Tool changer arms carry their ratings on a permanent plate, which must stay readable in coolant.

What it fits:
- A recess in the arm's front face, 1 mm deep, 42 mm wide and 62 mm long, with 3.5 mm corner radii at its closed end.
- Four drive pins, 2 mm thick with 3.6 mm heads, on a 53 × 33 mm rectangle. The rectangle's centre is 31 mm from the recess's closed end and midway across it.

What it must do:
- Lie below the arm's face, so that chips do not catch its edge.
- Drop in without fitting work.
- Carry no load but its own weight in fast swings.

Quantity: 200 a year.

A flat label in a shallow recess needs no more than sheet. I take 0.8 mm aluminium 5052-H32, which stands up to coolant, laser cut and then painted; how long the lettering lasts in coolant is to be tested. In the 1 mm recess its surface lies 0.2 mm below the arm's face.

The outline is 60 × 40 mm, which leaves 1 mm to the recess at both sides and at the closed end. The plate's corners have a 1 mm radius and still clear the recess's 3.5 mm corners.

The four holes are 2.5 mm for 2 mm pins. That allows 0.25 mm of error in any direction, while the 3.6 mm heads still cover the holes. Each hole keeps 2.25 mm of sheet to the nearest edge, almost three thicknesses, so the laser leaves no weak strip there.

The part in CadQuery (millimetres):

```python
"""Rating plate."""

import cadquery as cq

PLATE_L = 60
PLATE_W = 40
PLATE_T = 0.8
PLATE_R = 1
RIVET_HOLE = 2.5
RIVET_PITCH = (53, 33)

plate = (
    cq.Workplane("XY")
    .box(PLATE_L, PLATE_W, PLATE_T, centered=(True, True, False))
    .edges("|Z")
    .fillet(PLATE_R)
    .faces(">Z")
    .workplane(origin=(0, 0, PLATE_T))
    .rarray(RIVET_PITCH[0], RIVET_PITCH[1], 2, 2)
    .hole(RIVET_HOLE)
)

result = plate
```
